At the top of its travel, a tensile tester's crosshead runs against a rubber buffer on each of its two guide rods. We need the piece that carries the buffer's push on into the top plate.

Each rod is 31.75 mm thick. Stacked on it, from the crosshead's top face upwards, are a 7 mm bush flange, the 25 mm buffer and a 15 mm steel collar of 50 mm diameter. Your part fills the gap from the collar to the flat underside of the top plate. The buffer must make contact while 98 mm remain between crosshead and top plate, because a folded curtain beside the rod takes up 88 mm.

The drive is limited to 12 kN; assume that one side takes all of it. The nearest wall is 33 mm from the rod's axis. The place is dry and covered. We need 300 a year.

The stack sets the length: 98 - 7 - 25 - 15 = 51 mm. The crosshead meets the buffer with 10 mm to spare over the folded curtain, which the buffer can use as it squeezes.

A plain length of S235 tube does the job, sawn square at both ends. I take 38.1 mm tube with a 2.5 mm wall. Its 33.1 mm bore slips over the rod with about 0.7 mm all round, and the whole wall bears on the 50 mm collar. The section is 280 mm², so the worst push gives 12,000 / 280 = 43 MPa, far below the steel's yield of 235 MPa.

Because the tube backs the collar directly, the stop doesn't depend on how tightly the collar grips the rod. Tumbling takes off the saw's burrs, which could otherwise hold the ends off their seats, and zinc plating keeps rust away.

CAD program (build123d, mm):

```python
"""Upper buffer tube. Leads the upper buffer's load to the top plate, and keeps the room for the folded curtain."""

from functools import cache
from build123d import *

COLUMN_TOP = 1783
CROSS_Z, CROSS_T, TOP_T = 1210, 45, 28
CROSS_TOP, TOP_UNDER = CROSS_Z + CROSS_T, COLUMN_TOP - TOP_T
TRAVEL = (-400, 400)  # without grips and coupling
BUSH_FLANGE = 7
BUFFER_H = 25
OVERTRAVEL = 2
COLLAR_H = 15
BUFFER_TUBE, BUFFER_WALL = 38.1, 2.5
BUFFERS_Z = (CROSS_Z + TRAVEL[0] - OVERTRAVEL - BUFFER_H, CROSS_TOP + BUSH_FLANGE + TRAVEL[1] + OVERTRAVEL)
COLLARS_Z = (BUFFERS_Z[0] - COLLAR_H, BUFFERS_Z[1] + BUFFER_H)


def boss(d, z0, z1, places=(Location(),), mode=Mode.ADD):
    with Locations(*[place * Pos(0, 0, (z0 + z1) / 2) for place in places]):
        Cylinder(d / 2, z1 - z0, mode=mode)


def bore(d, z0, z1):
    boss(d, z0, z1, mode=Mode.SUBTRACT)


@cache
def make_ring(inside, outside, height):
    """A plain tube, standing on z = 0."""
    with BuildPart() as part:
        boss(outside, 0, height)
        bore(inside, 0, height)
    return part.part


result = make_ring(BUFFER_TUBE - 2 * BUFFER_WALL, BUFFER_TUBE, TOP_UNDER - COLLARS_Z[1] - COLLAR_H)
```
